An air cylinder needs its pressure wall. The piston seals run in a 40 mm bore at up to 10 bar, for millions of strokes. The piston is 23 mm long and needs 53 mm of travel between two rubber bumpers, each standing 8 mm into the bore from the end caps. The caps centre this part on 39.9 mm spigots, with O-rings that stand out to 40.8 mm before they are squeezed. Four M6 tie bolts on a 39 mm square pull the caps onto its ends and pass outside it. A magnetic switch outside must be able to sense the piston. The clamp is lifted by hand, so weight counts; 6,000 a year.

Drawn aluminium tube arrives with the bore ready for seals, lets the magnet's field through and weighs a third of steel. I saw it, face it to length and anodise it, which gives the seals a hard surface.

Travel, piston and bumpers add up to 53 + 23 + 16 = 92 mm, and that is the length.

Pressure hardly matters to the wall: at 4 mm it bears 1 × 20 / 4 = 5 MPa. The outside of 48 mm is close to the most that fits, as the tie bolts' threads pass 0.6 mm away. The thick wall gives the caps a broad ring to seat on.

Each end has a lead-in, 41 mm wide at the mouth and 1.2 mm deep. The O-rings enter it freely at 40.8 mm and are then squeezed gently, not cut by a sharp edge.

The part in OpenSCAD (millimetres):

```openscad
// Barrel.

$fn = 96;

bore_d = 40;
barrel_d = 48;
barrel_length = 92;
// lead-in for the seals
barrel_lead = 0.5;
barrel_lead_depth = 1.2;

bore = bore_d / 2;
lead = bore + barrel_lead;
outside = barrel_d / 2;

module barrel() {
    rotate_extrude()
        polygon([
            [lead, 0],
            [outside, 0],
            [outside, barrel_length],
            [lead, barrel_length],
            [bore, barrel_length - barrel_lead_depth],
            [bore, barrel_lead_depth]
        ]);
}

barrel();
```
